We need a leg for a countertop oven that stands in a wet, greasy kitchen, in full view.

Measure from the oven's underside, which must stand 117 mm above the counter with the foot screwed fully in.
- Above: an M20 × 2.5 stud hangs 42.8 mm below the underside. The leg screws onto it and is tightened against the sheet.
- Below: a levelling foot with a hexagon 13 mm thick. Its M16 × 2 shank reaches 58 mm above the hexagon. It must screw out by 38 mm and keep 20 mm of its length in the thread.

If the oven rocks on two legs, one leg takes 600 N. If it is dragged like that, add 300 N sideways at the foot. Quantity: 6,000 a year.

117 less the foot's 13 mm leaves a leg 104 mm long. At 6,000 a year a die pays, so it is cast in zinc, drilled and tapped from both ends, then chrome plated against the wet.

- **Outside:** a taper from 33 to 22 mm, which also draws from the die. A 36 mm hexagon on top takes a spanner and spreads the clamping load.
- **Top thread:** it starts 19 mm down, below a cored recess that saves metal, and holds 23.8 mm of the stud.
- **Bottom thread:** 24 mm long, so a foot screwed out by 38 mm still has 20 mm in it. Above it a 17.5 mm bore lets the shank rise, and it stops 3.2 mm short of the stud.
- **Strength:** the wall beside the recess is about 2.6 mm. With the foot out, 300 N × 136 mm over 1,560 mm³ is 26 MPa, low for cast zinc, even without the stud's help.

CAD program (FreeCAD, mm):

```python
"""Leg, upright: z = 0 is its lower end, on the foot's hexagon; the oven's underside is at z = 104."""

import math

import FreeCAD as App
import Part
from FreeCAD import Vector

LEG_H = 117
LEG_TOP_D = 33
LEG_TIP_D = 22
LEG_HEX = 36
FOOT_H = 13
LEG_THREAD = 20
LEG_PITCH = 2.5
LEG_BOSS = (56, 85)
FOOT_THREAD = 16
FOOT_BOSS = 24

length, top, wall, flange = LEG_H - FOOT_H, LEG_BOSS[1], 2.5, 3

body = Part.makeCone(LEG_TIP_D / 2, LEG_TOP_D / 2, length - flange)

hex_r = LEG_HEX / 2 / math.cos(math.pi / 6)
corners = [
    Vector(
        hex_r * math.cos(i * math.pi / 3),
        hex_r * math.sin(i * math.pi / 3),
        length - flange,
    )
    for i in range(6)
]
hexagon = Part.Face(Part.makePolygon(corners + corners[:1])).extrude(Vector(0, 0, flange))

# cored
core = Part.makeCone(
    LEG_TOP_D / 2 - wall - 1,
    LEG_TOP_D / 2 - wall,
    length - top,
    Vector(0, 0, top),
)
core = core.makeFillet(1.5, [e for e in core.Edges if abs(e.CenterOfMass.z - top) < 0.01])

core_r = (LEG_THREAD - LEG_PITCH) / 2
bore = Part.makeCylinder(FOOT_THREAD / 2, FOOT_BOSS - 0.45).multiFuse([
    Part.makeCone(FOOT_THREAD / 2, core_r, 0.45, Vector(0, 0, FOOT_BOSS - 0.45)),
    Part.makeCylinder(core_r, LEG_BOSS[0] - FOOT_BOSS, Vector(0, 0, FOOT_BOSS)),
    Part.makeCylinder(LEG_THREAD / 2, top - LEG_BOSS[0], Vector(0, 0, LEG_BOSS[0])),
])

result = body.fuse(hexagon).cut(core).cut(bore).removeSplitter()
Part.show(result)
```
